- Ends a lamp's tubular arm and forms half of a friction joint. Each lamp has four, so 200,000 a year.
- Datum: the pivot's axis and the friction face.
- Arm: steel tube, 12 mm outside, 10.4 mm bore, 406 mm long, with pivots 464 mm apart. Its axis lies 4 mm out from the friction face. No welding.
- The face rubs on a ring of radius 12 to 14 under 325 N, from an M5 screw. Stay clear of its plane out to 27 mm from the pivot.
- Stop pegs 4 mm high, at radius 4.4 to 11.1, project through the face and must meet a 36° block opposite the arm.
- A 3 mm pin enters that block at radius 10.5; in one place it carries 3.2 N m.
- The screw clamps through a disc, Ø26 and 9 mm high, on the side away from the friction face. The arm must leave it room.
- A lead sleeve, Ø4, runs along the arm, 3.3 mm from the face, and must be gripped.
- In one arm a spring, Ø9.5, pushes on the tip with 100 N.
- Bending at the arm: 11 N m.

At 200,000 a year one shape for every place pays for its die. It is cast in zinc, with a slide for the lead passage; only the spigot is turned and knurled, then all is chromed.

- The drum is Ø28 and 9.5 mm high. Its hollow is 7 mm deep for pegs and leads, with the block left standing. A relief 0.4 mm deep, out to radius 12.2, leaves the load to the rim.
- A hole through the block takes the 3 mm pin.
- The Ø12 stem carries on the tube's outline and ends at 29 mm, where the tube butts: 406 + 2 × 29 = 464 mm. A flat keeps it 0.4 mm off the friction plane.
- The spigot is 10.42 mm across and 18 mm long. Its knurl, which is not drawn, stands 0.2 mm more across, for a press fit. With the lead passage through it, 11 N m gives about 100 MPa. Its end is a seat for the spring.
- The passage narrows from 4.7 to 3.9 mm toward the drum, and so grips the sleeve.

CAD program (OpenSCAD, mm):

```openscad
// Knuckle.

$fn = 96;

DRAFT = 1.5;
CORE_DRAFT = 2;
PRESS = 0.02;
DRUM_R = 14;
DRUM_H = 9.5;
DRUM_FLOOR = 2.5;
CAVITY_R = 11.5;
BOSS_R = 4;
BLOCK_ANGLE = 36;
RING_R = 12;
RELIEF_R = RING_R + 0.2;
RELIEF = 0.4;
LEAD_R = (CAVITY_R + BOSS_R) / 2;
PIVOT_HOLE = 5.2;
DISC_D = 26;
DISC_H = 9;
COIL_R = 9.8;
COIL_PITCH = 3.4;
COIL_BEND = 4;
LEG_HOLE = 3.2;
COIL_RISE = atan2(COIL_PITCH, 2 * PI * COIL_R);
KNEE_AHEAD = COIL_BEND * (1 - sin(COIL_RISE));
LEG_R = sqrt(pow(COIL_R, 2) + pow(KNEE_AHEAD, 2));
ARM_D = 12;
ARM_WALL = 0.8;
// arm axis over the friction face; ends of the stem's flat and of the stem
STEM_Z = 4;
STEM_FLAT = 27;
STEM_L = 29;
// drawn plain; the knurl stands 0.2 more across
SPIGOT_D = ARM_D - 2 * ARM_WALL + PRESS;
SPIGOT_L = 18;
SPIGOT_TIP = STEM_L + SPIGOT_L;
// lead passage
BORE_D = 4.7;
BORE_Z = 3.3;
SLEEVE_D = 4;

stock = 0;
eps = 0.01;

// Arc from a drafted wall to a flat top; x is where the wall would meet the top.
function fillet(r, x, top, draft, steps = 16) =
    let (cx = x + r * tan(draft) - r / cos(draft))
    [for (i = [0:steps])
        let (a = draft + (90 - draft) * i / steps)
        [cx + r * cos(a), top - r + r * sin(a)]];

module turned(profile) {
    rotate_extrude() polygon(profile);
}

module drum(radius, height, parting) {
    draft = tan(DRAFT);
    turned(concat(
        [[0, 0], [radius - parting * draft, 0], [radius, parting]],
        fillet(0.8, radius - (height - parting) * draft, height, DRAFT),
        [[0, height]]
    ));
}

// The pivot screw's hole, and the relief that leaves the load to the rim.
module screw_way(height) {
    turned([
        [0, -eps],
        [RELIEF_R, -eps],
        [RELIEF_R, RELIEF],
        [PIVOT_HOLE / 2 + height * sin(1), RELIEF],
        [PIVOT_HOLE / 2, height],
        [PIVOT_HOLE / 2, height + eps],
        [0, height + eps]
    ]);
}

// Room for leads and pegs round the screw's boss, which leaves the rim to rub and a block to stop on.
module drum_hollow(height) {
    side = 180 - BLOCK_ANGLE / 2;
    top = height - DRUM_FLOOR;
    wall = concat([[0, 0]], fillet(0.6, -top * tan(CORE_DRAFT), top, CORE_DRAFT));
    last = len(wall) - 1;

    difference() {
        turned(concat(
            [for (p = wall) [CAVITY_R + p[0], p[1]]],
            [for (i = [last:-1:0]) [BOSS_R - wall[i][0], wall[i][1]]]
        ));
        // the block, between its two drafted sides
        intersection_for (s = [-1, 1])
            rotate(s * (side - 90))
                rotate([90, 0, 0])
                    linear_extrude(4 * DRUM_R, center = true)
                        polygon(concat(
                            [[-2 * DRUM_R, -eps], [0, -eps]],
                            [for (p = wall) [-p[0], p[1]]],
                            [[-wall[last][0], height], [-2 * DRUM_R, height]]
                        ));
    }
    screw_way(height);
}

// Through the drum's block, for the 3 mm pin.
module leg_hole(mouth, height) {
    translate(mouth)
        translate([0, 0, -eps])
            cylinder(r1 = LEG_HOLE / 2 + 0.15, r2 = LEG_HOLE / 2, h = height + 2 * eps);
}

module disc_room() {
    translate([0, 0, DRUM_H])
        cylinder(r1 = DISC_D / 2 + 0.3, r2 = DISC_D / 2 + 0.6, h = DISC_H);
}

// Narrows toward the drum, where it grips the sleeve.
module lead_bore() {
    translate([SPIGOT_TIP + eps, 0, BORE_Z])
        rotate([0, -90, 0])
            cylinder(
                r1 = BORE_D / 2,
                r2 = SLEEVE_D / 2 - 0.05,
                h = SPIGOT_TIP - CAVITY_R + 2 + eps
            );
}

module stem() {
    r = SPIGOT_D / 2 + stock;
    translate([0, 0, STEM_Z])
        rotate([0, 90, 0])
            turned([
                [0, LEAD_R],
                [ARM_D / 2, LEAD_R],
                [ARM_D / 2, STEM_L],
                [r, STEM_L],
                [r, SPIGOT_TIP - 2],
                [r - 0.4, SPIGOT_TIP],
                [0, SPIGOT_TIP]
            ]);
}

// keeps the stem off the friction plane
module flat() {
    rotate([90, 0, 0])
        linear_extrude(2 * ARM_D, center = true)
            polygon([
                [0, RELIEF],
                [0, -ARM_D],
                [STEM_FLAT + 2, -ARM_D],
                [STEM_FLAT, RELIEF]
            ]);
}

module knuckle() {
    difference() {
        union() {
            difference() {
                stem();
                flat();
                disc_room();
            }
            drum(DRUM_R, DRUM_H, STEM_Z);
        }
        drum_hollow(DRUM_H);
        leg_hole([-LEG_R, 0, 0], DRUM_H);
        lead_bore();
    }
}

knuckle();
```
